Eight hundred of these a year carry the suction cups of a sheet lifter, two cups to an arm. The arm hangs crosswise, by its middle, under a sleeve 95 mm wide. Holders 65 mm long with 52.3 mm square bores slide along each half, and each hangs a cup on an axis 44.5 mm beside the arm's centreline, up to 358 mm from the middle. A cup pulls down with 740 N in work and 1.23 kN in the proof test.

At each end an M8 stud with an 18 mm hub, on top, stops the holder. Under the arm, an M5 screw 152 mm from the middle limits a leg holder on the operator's side. The same arm must serve at either end of the lifter, turned half round.

The cups hang to one side, so the arm is twisted as well as bent, and a closed tube handles both. S235 square tube of 50.8 x 3.175 mm leaves 0.76 mm a side in the holders. In the proof test the moment at the middle is 1,230 x 358 = 440 N m; on about 8,700 mm³ that is 51 MPa.

It is sawn to 830 mm. An 8.5 mm hole 15 mm from each end takes the stop stud, which puts a holder's centre at 358.5 mm when it meets the hub.

Two M5 threads lie underneath, at 152 mm on both sides of the middle. At most one is used at a time, but with both, the arm can be turned half round and no left and right versions are needed. All holes go through one wall only.

The model, in CadQuery:

```python
"""Cross arm."""

import cadquery as cq

ARM = (50.8, 3.175, 5)
STOP_IN = 15  # from a tube's end to its stop knob
ARM_L = 830
STOP_SCREW = 5
HOLDER_STOP_Y = 152  # from the arm's middle to the screw that limits a leg holder
STOP_HOLE = 8.5


def tube(size, length):
    across, wall, radius = size
    inside = across - 2 * wall
    outer = cq.Workplane("XZ").rect(across, across).extrude(length / 2, both=True).edges("|Y").fillet(radius)
    bore = cq.Workplane("XZ").rect(inside, inside).extrude(length / 2, both=True).edges("|Y").fillet(radius - wall)
    return outer.cut(bore)


def wall_holes(points, z, d, depth):
    """Drilled holes through one wall, from its outer face inward."""
    return cq.Workplane("XY", origin=(0, 0, z)).pushPoints(points).circle(d / 2).extrude(depth)


ARM_STOPS = [(0, s * (ARM_L / 2 - STOP_IN)) for s in (-1, 1)]
HOLDER_STOPS = [(0, s * HOLDER_STOP_Y) for s in (-1, 1)]

arm = (
    tube(ARM, ARM_L)
    .cut(wall_holes(ARM_STOPS, ARM[0] / 2, STOP_HOLE, -(ARM[1] + 0.5)))
    .cut(wall_holes(HOLDER_STOPS, -ARM[0] / 2, STOP_SCREW, ARM[1] + 0.5))
)

result = arm
```
